This piece carries a laser gun below and ahead of a robot's tool face; 150 a year are needed, for a dry workshop with spatter. Measured ahead of the tool face and below its axis, it starts at an adapter's seat 27 mm down, which has a slot 22 mm wide and 6 mm deep and two M5 threads 7 and 18 mm ahead. It ends at the gun clamp's flat back, 40 mm wide, which leans 22° from upright with its foot toward the robot; two M5 screws come out of it at (187.9, 57.0) and (181.2, 73.7) mm, and a 4 mm dowel stands 5 mm out midway between them. A hand grip lies on the axis, 78 mm in diameter from 25 to 77 mm ahead and 46 mm on to 157 mm, and fingers must fit round it. Gun and hoses weigh up to 3.5 kg, centred 190 mm ahead.

Strength is no issue: 34 N at about 178 mm from the leg's middle gives 6 N m, or some 3 MPa across the drilled leg. Stiffness at the nozzle decides, so I use one solid piece, milled from 25 mm plate of 6061 without a joint. It is tumbled, then powder coated with the tongue, the leg's end, the screw heads' wells, the pad's face and its three holes masked: a usual coat of 0.06 to 0.1 mm on each flank would make the tongue at least 22.02 mm wide, too wide for its slot.

- **Leg:** 23 mm thick, from 1 to 24 mm ahead, so it clears both tool face and grip. Its tongue is 21.9 mm wide and 5 mm long, both flanks milled in one set-up, and takes the twist off the screws.
- **Screw heads:** sunk 63 mm below the axis in 9 mm wells, so M5 × 45 screws reach 9 mm into the adapter.
- **Arm:** about 24 mm deep at the leg and 29 mm at the pad. Its top lies at least 54 mm below the axis, which leaves 31 mm for fingers under the slim part of the grip.
- **Pad:** 20 mm thick, enough for 11 mm of M5 thread and a reamed 4 mm hole for the dowel.

CAD program (CadQuery, mm):

```python
"""Bracket. x runs ahead from the tool face and z up from its axis, so what lies below the axis has a negative z."""

from math import cos, radians, sin
import cadquery as cq

ADAPTER = 25
LEG_SEAT = 27
LEG_SCREWS = (7, 18)
HEAD_WELL = (9, 5)
BRACKET, BRACKET_ARM, BRACKET_PAD, BRACKET_KNEE = 25, 24, 20, 16  # its thickness; depths of its arm and its pad; radius of its knee
LEG_TONGUE = (21.9, 5)
LEG_HEADS = 63
BRACKET_DROP = 77
BRACKET_SCREWS = (72, 90)
GUN_X = 171
MIRROR_X, RAKE = 68, 22                         # the clamp holds the gun's handle, whose axis leans by RAKE and crosses the tool's axis MIRROR_X ahead of GUN_X
CLAMP = (64, 98)
CLAMP_HALF = 26
PITCH = {5: 0.8}
CLEAR = {5: 5.5}


def drill_form(d, depth, tap=0, thread=0):
    """A drilled hole with its tip, along z from the origin; tapped to the depth of its thread."""
    r, wide = d / 2, (tap or d) / 2
    step = [(wide, thread), (r, thread)] if tap else []
    points = [(0, -1), (wide, -1), *step, (r, depth), (0, depth + 0.6 * r)]
    return cq.Workplane("XZ").polyline(points).close().revolve(360, (0, 0, 0), (0, 1, 0))


def tapped(m, thread):
    """A tapped hole, drilled three pitches past its thread."""
    return drill_form(round((m - PITCH[m]) * 20) / 20, thread + 3 * PITCH[m], m, thread)


HANDLE_AT = cq.Plane(
    origin=(GUN_X + MIRROR_X, 0, 0),
    xDir=(cos(radians(RAKE)), 0, -sin(radians(RAKE))),
    normal=(-sin(radians(RAKE)), 0, -cos(radians(RAKE))),
)
GUN_DOWEL = sum(CLAMP) / 2                      # one dowel through bracket, clamp and handle puts the gun back in its place


def pad(back, down):
    """(x, z) of a point given from the pad's face, down along the handle."""
    p = HANDLE_AT.toWorldCoords((-CLAMP_HALF - back, 0, down))
    return p.x, p.z


def on_pad(form, down):
    """Places a hole in the pad's face, square to it."""
    x, z = pad(0, down)
    place = cq.Plane(origin=(x, 0, z), xDir=(0, 1, 0), normal=HANDLE_AT.xDir * -1)
    return form.val().moved(cq.Location(place))


start, end = CLAMP[0] - 12, CLAMP[1] + 5

# A third number at a corner rounds it.
corners = [
    (1, -LEG_SEAT, 0),
    (1, -BRACKET_DROP, BRACKET_KNEE),
    (*pad(0, end), 6),
    (*pad(0, start), 3),
    (*pad(BRACKET_PAD, start), 6),
    (*pad(BRACKET_PAD, end - BRACKET_ARM), 8),
    (ADAPTER - 1, BRACKET_ARM - BRACKET_DROP - 1, 8),
    (ADAPTER - 1, -LEG_SEAT, 0),
]
bracket = (
    cq.Workplane("XZ")
    .polyline([(x, z) for x, z, _ in corners])
    .close()
    .extrude(BRACKET / 2, both=True)
)
for x, z, size in corners:
    if size:
        bracket = bracket.edges(cq.selectors.NearestToPointSelector((x, 0, z))).fillet(size)

# the tongue fits the adapter's slot
for side in (-1, 1):
    bracket = bracket.cut(
        cq.Workplane("XY")
        .box(ADAPTER, BRACKET - LEG_TONGUE[0] / 2, LEG_TONGUE[1])
        .translate((ADAPTER / 2, side * (BRACKET + LEG_TONGUE[0] / 2) / 2, -LEG_SEAT - LEG_TONGUE[1] / 2))
    )

# leg screws, with wells for their heads
leg_screws = cq.Workplane("XY", origin=(0, 0, -LEG_HEADS)).pushPoints([(x, 0) for x in LEG_SCREWS])
bracket = bracket.cut(leg_screws.circle(CLEAR[5] / 2).extrude(LEG_HEADS - LEG_SEAT + 1))
bracket = bracket.cut(leg_screws.circle(HEAD_WELL[0] / 2).extrude(-BRACKET_KNEE))

# clamp screws and dowel
for down in BRACKET_SCREWS:
    bracket = bracket.cut(cq.Workplane(obj=on_pad(tapped(5, 11), down)))
bracket = bracket.cut(cq.Workplane(obj=on_pad(drill_form(4, 7), GUN_DOWEL)))

result = bracket
```
